- The flexible toothed cup of a 50:1 harmonic gearbox. Heights run from its open mouth.
- Inside: a flexible bearing, 40 across, from 0.5 to 6.5. It bends the rim out by 0.4 at two opposite places, twice per input turn.
- Outside: a fixed gear of 102 teeth, module 0.4, tips 42.06, from -0.6 to 9.4, drawn with a gap at -45°, on the bearing's long axis. Behind it is free space of 49, which narrows from 18.5 on to 45 at 20.5.
- Closed end: bolts to the output at 25 with six M5 screws on a 19 circle from 45° and three 2.5 dowels on a 17.5 circle from 15°. Inside, a 28 mm plate under the screw heads presses on the floor, out to 26 across; its 9.98 plug passes through the middle.
- Torque: 21 N m steady, 40 at starts and stops, 91 rarely.
- Life: 8,000 hours at 2,000 rpm input, in grease.
- 1,500 a year.

Nearly two thousand million bends rule out a thick wall. The rim under the teeth is 0.54, which keeps bending to about 166 MPa before the notch; the barrel is 0.25. Tempered 42CrMo4 is bored while thick, thinned on a plug, hobbed and peened.

A ratio of 50 against 102 teeth gives 100 here. They have fully rounded roots. The cup cones as it bends, so the hob sinks by 0.12 toward the mouth, and the tips fall away toward the barrel.

The floor's diaphragm tapers from 0.34 at the boss to 0.22 at 32 mm. At 91 N m the shear is about 255 MPa at both ends: 91,000 / (2π x 16² x 0.22) = 257.

The boss is 26 across and 2.5 thick. It leaves 0.85 outside the 5.3 mm screw holes, and the dowels fit midway between them.

CAD program (CadQuery, mm):

```python
"""Flexspline."""

import math
import cadquery as cq

CENTRE_BORE = 10  # H7, takes the plug that centres the cup
LEAD = 0.3
CUP_SCREWS = (19, 6, 45)
CUP_DOWELS = (17.5, 3, 15)  # between the cup screws, 1.5 d from the centre bore and 1.7 d from the boss's rim
M3, M4, M5 = 3, 4, 5
CLEAR = {M3: 3.4, M4: 4.5, M5: 5.3}
CUP_DOWEL_D = 2.5
MODULE, PRESSURE_ANGLE, SHIFT = 0.4, 14.5, 2.6
CUP_TEETH = 100
CUP_ROOT_D, CUP_TIP_D = MODULE * (CUP_TEETH - 2.5 + 2 * SHIFT), 42.4
THINNING, ROOT_ROUND = 0.15, 0.33  # slim teeth leave wide, fully rounded gaps, in which the rim bends
CUP_TEETH_L = 9
CUP_TAPER_L = 2
FULL_TEETH_Z = 4.5  # from the mouth to the section where the teeth are whole
MOUTH_RELIEF = 0.12  # from there to the mouth the hob sinks evenly, so that the coned flanks bear along their length
TIP_RELIEF = 0.2  # from there to the barrel the tips fall away
CUP_BORE, CUP_L, CUP_WALL, CUP_LEAD = 40, 25, 0.25, 0.1
DIAPHRAGM_ROOT_T, DIAPHRAGM_T, DIAPHRAGM_TAPER_D = 0.34, 0.22, 32  # tapered from the boss, so that bending and shear spread evenly
CUP_KNEE = 0.7
BOSS_D, BOSS_T, BOSS_BLEND = 26, 2.5, 0.5
KEY_ANGLE = -45


def section(*corners):
    """Half section of a turned piece through corners (diameter, z), (diameter, z, "C", chamfer) or (diameter, z, "R", radius)."""
    outline = cq.Wire.makePolygon([cq.Vector(d / 2, z, 0) for d, z, *_ in corners], close=True)
    sketch = cq.Sketch().face(outline)
    for d, z, kind, size in sorted((c for c in corners if len(c) == 4), key=lambda c: c[3]):
        corner = sketch.reset().vertices(cq.selectors.NearestToPointSelector((d / 2, z, 0)))
        sketch = corner.chamfer(size) if kind == "C" else corner.fillet(size)
    return sketch.reset()


def polar(r, angle):
    return r * math.cos(math.radians(angle)), r * math.sin(math.radians(angle))


def angles(count, first=0):
    return [first + 360 * k / count for k in range(count)]


def spots(circle):
    d, count, first = circle
    return [polar(d / 2, a) for a in angles(count, first)]


def cup_gap(infeed):
    """One gap between the cup's involute teeth, on the x axis, as the hob leaves it when it is fed in so much deeper."""
    pressure = math.radians(PRESSURE_ANGLE)
    base, root, tip = MODULE * CUP_TEETH / 2 * math.cos(pressure), CUP_ROOT_D / 2 - infeed, CUP_TIP_D / 2 + ROOT_ROUND / 2
    tooth = MODULE * math.pi / 2 + 2 * (MODULE * SHIFT - infeed) * math.tan(pressure) - THINNING
    involute = lambda a: math.tan(a) - a
    half = lambda r: math.degrees((math.pi - tooth / MODULE) / CUP_TEETH - involute(pressure) + involute(math.acos(base / r)))
    left, right = ([polar(r, side * half(r)) for r in (root, (root + tip) / 2, tip)] for side in (1, -1))
    return (
        cq.Sketch()
        .arc(left[0], left[1], left[2])
        .segment(left[2], right[2])
        .arc(right[2], right[1], right[0])
        .segment(right[0], left[0])
        .assemble()
        .vertices("<X")
        .fillet(ROOT_ROUND)
        .reset()
    )


# The toothed cup, with its origin at the mouth. It is drawn round, as it is made; in place the wave bearing holds its rim oval,
# with the teeth 0.57 deep in the ring gear on the long axis and clear of it on the short one
barrel_d, floor, taper_end = CUP_BORE + 2 * CUP_WALL, CUP_L - BOSS_T, CUP_TEETH_L + CUP_TAPER_L
hob_cut = (
    cq.Workplane("XY")
    .placeSketch(cup_gap(MOUTH_RELIEF), cup_gap(0).moved(cq.Location(cq.Vector(0, 0, FULL_TEETH_Z))))
    .loft(ruled=True)
    .union(
        cq.Workplane("XY", origin=(0, 0, FULL_TEETH_Z))
        .placeSketch(cup_gap(0))
        .extrude(taper_end - FULL_TEETH_Z)
    )
)
hob_cuts = (
    cq.Workplane("XY")
    .polarArray(0, KEY_ANGLE + 180 / CUP_TEETH, 360, CUP_TEETH)
    .eachpoint(lambda loc: hob_cut.val().moved(loc))
)
cup = (
    cq.Workplane("XZ")
    .placeSketch(section(
        (CUP_BORE, 0, "C", CUP_LEAD), (CUP_TIP_D, 0, "C", LEAD), (CUP_TIP_D, FULL_TEETH_Z), (CUP_TIP_D - 2 * TIP_RELIEF, CUP_TEETH_L), (barrel_d, taper_end),
        (barrel_d, floor + DIAPHRAGM_T, "R", CUP_KNEE + CUP_WALL), (DIAPHRAGM_TAPER_D, floor + DIAPHRAGM_T), (BOSS_D, floor + DIAPHRAGM_ROOT_T, "R", BOSS_BLEND),
        (BOSS_D, CUP_L, "C", LEAD), (CENTRE_BORE, CUP_L), (CENTRE_BORE, floor, "C", LEAD), (CUP_BORE, floor, "R", CUP_KNEE)))
    .revolve(360, (0, 0, 0), (0, 1, 0))
    .copyWorkplane(cq.Workplane("XY", origin=(0, 0, CUP_L)))
    .pushPoints(spots(CUP_SCREWS))
    .hole(CLEAR[M5])
    .pushPoints(spots(CUP_DOWELS))
    .hole(CUP_DOWEL_D)
    .cut(hob_cuts)
)

result = cup
```
